This plate closes the top of a fuel cell stack and presses its cells together. The cells measure 216 x 68 mm and need 11.5 kN, spread evenly. Ten M3 tie rods supply it, at x = 0, ±44 and ±88, y = ±40 from the stack's centre; their nuts sit on your plate. An insulating sheet of 220 x 72 mm lies between plate and cells.

Other neighbours:
- two 4 mm guide rods at (±101, 23), which pass through
- a hydrogen valve on top, over a port at (101, 0), with M2.5 screws at y = ±11
- two O-rings underneath, 6.5 x 1.8 mm, which seal the cells' hydrogen ports at (±101, 0) against the plate; it closes the one at x = -101
- two hanging brackets on top, M4 at (±102, ±32), which carry the whole 3.5 kg stack
- an air shroud on the +y edge, M3 at x = ±66
- current bars on both end edges, M3 at y = 16, and a circuit board on the +x edge, M3 at y = -16

It flies, so grams count. Forty a year.

Bending between the two rows of rods sets the thickness. Each pair of rods pulls 2.3 kN over an 80 mm span against a load spread over 68 mm, which gives 1,150 x (40 - 17) = 26 N m in the middle.

The plate is 8 mm of 6061-T6 with four pockets of 32 x 52 mm milled down to a 3 mm floor. The 12 mm ribs between them run exactly from rod to rod, where the bending is. A rib with its share of floor has a section modulus of about 168 mm³, so it sees some 157 MPa, against a yield of about 240. It bows by about 0.3 mm, which the soft pile has to even out; a flatter plate would be heavier.

Only small lugs reach out to the rods, while the body keeps to the insulator's 220 x 72 mm. The 8 mm edge also gives the side screws 7 mm of M3 thread at mid-height. Pockets, edge threads and a flat sealing face all call for milling from plate.

CAD program (FreeCAD, mm):

```python
"""End plate. The upper one: the tie rods pass through its lugs to their nuts."""

import math
import FreeCAD as App
import Part
from FreeCAD import Vector


def both_sides(*spots):
    return [(side * x, y) for side in (1, -1) for x, y in spots]


def corners(x, y):
    return both_sides((x, y), (x, -y))


CLEAR = {2: 2.4, 2.5: 2.9, 3: 3.4, 4: 4.5}  # clearance holes, ISO 273
PITCH = {2: 0.4, 2.5: 0.45, 3: 0.5, 4: 0.7}
CELL_L = 216
CELL_W = 68
END_T = 8
CREEPAGE = 2
PORT_X = 101
GUIDES = both_sides((101, 23))
GUIDE_D = 4
END_L, END_W = CELL_L + 2 * CREEPAGE, CELL_W + 2 * CREEPAGE  # end plates and insulators stand out 2 mm beyond the cells; the current bars lie outside them
RODS, LUG_R = [(x, side * (END_W / 2 + 4)) for side in (-1, 1) for x in range(-88, 89, 44)], 4.5
END_POCKETS, END_FLOOR, END_CORNER = [(x, 32, 52) for x in (22, -22, 66, -66)], 3, 4  # x, length, width
BRACKET_SCREWS = corners(102, 32)
VALVE_SCREW_Y = 11
TAB_Y = 16
MONITOR_Y = -16
SHROUD_SCREW_X = 66
ROD_HOLE, GUIDE_HOLE = CLEAR[3], GUIDE_D + 0.2


def end_plate_outline():
    r = 3.5  # fillet at the foot of each lug
    edge_y, rod_y = END_W / 2, RODS[-1][1]
    bend = r * (1 - math.sqrt(0.5))
    edges = []
    at = Vector(END_L / 2, -edge_y, 0)

    def line(end):
        nonlocal at
        edges.append(Part.LineSegment(at, end).toShape())
        at = end

    def arc(middle, end):
        nonlocal at
        edges.append(Part.Arc(at, middle, end).toShape())
        at = end

    # counterclockwise; the second half is the first turned by 180 degrees
    for side in (1, -1):
        def point(x, y):
            return Vector(side * x, side * y, 0)

        line(point(END_L / 2, edge_y))
        for x in sorted((x for x, y in RODS if y > 0), reverse=True):
            right, left = x + LUG_R, x - LUG_R
            line(point(right + r, edge_y))
            arc(point(right + bend, edge_y + bend), point(right, edge_y + r))
            line(point(right, rod_y))
            arc(point(x, rod_y + LUG_R), point(left, rod_y))
            line(point(left, edge_y + r))
            arc(point(left - bend, edge_y + bend), point(left - r, edge_y))
        line(point(-END_L / 2, edge_y))
    return Part.Face(Part.Wire(edges))


BOTH_TAPS = ([((PORT_X, y, END_T), (0, 0, -1), 2.5, END_T) for y in (VALVE_SCREW_Y, -VALVE_SCREW_Y)]
             + [((x, y, END_T / 2), (0, -1, 0), 3, 7) for x, y in both_sides((SHROUD_SCREW_X, END_W / 2))])
END_TAPS = (BOTH_TAPS + [((x, y, END_T), (0, 0, -1), 4, END_T) for x, y in BRACKET_SCREWS]
            + [((x, y, END_T / 2), (-math.copysign(1, x), 0, 0), 3, 7) for x, y in [(END_L / 2, MONITOR_Y), *both_sides((END_L / 2, TAB_Y))]])
END_PORT_D, TAP_RUN = 3, 1


def pocketed_plate(taps):
    """z = 0 lies on the stack."""
    plate = end_plate_outline().extrude(Vector(0, 0, END_T))
    cuts = []
    for x, l, w in END_POCKETS:
        pocket = Part.makeBox(l, w, END_T, Vector(x - l / 2, -w / 2, END_FLOOR))
        upright = [e for e in pocket.Edges if e.BoundBox.ZLength > END_T / 2]
        cuts.append(pocket.makeFillet(END_CORNER, upright))
    cuts.append(Part.makeCylinder(END_PORT_D / 2, END_T, Vector(PORT_X, 0, 0)))
    for x, y in GUIDES:
        cuts.append(Part.makeCylinder(GUIDE_HOLE / 2, END_T, Vector(x, y, 0)))
    for at, way, d, depth in taps:
        cuts.append(Part.makeCylinder(d / 2, depth, Vector(*at), Vector(*way)))
        if depth < END_T:
            cuts.append(Part.makeCylinder((d - PITCH[d]) / 2, depth + TAP_RUN, Vector(*at), Vector(*way)))
    for tool in cuts:
        plate = plate.cut(tool)
    return plate


part = pocketed_plate(END_TAPS)
for x, y in RODS:
    part = part.cut(Part.makeCylinder(ROD_HOLE / 2, END_T, Vector(x, y, 0)))

result = part.removeSplitter()
Part.show(result)
```
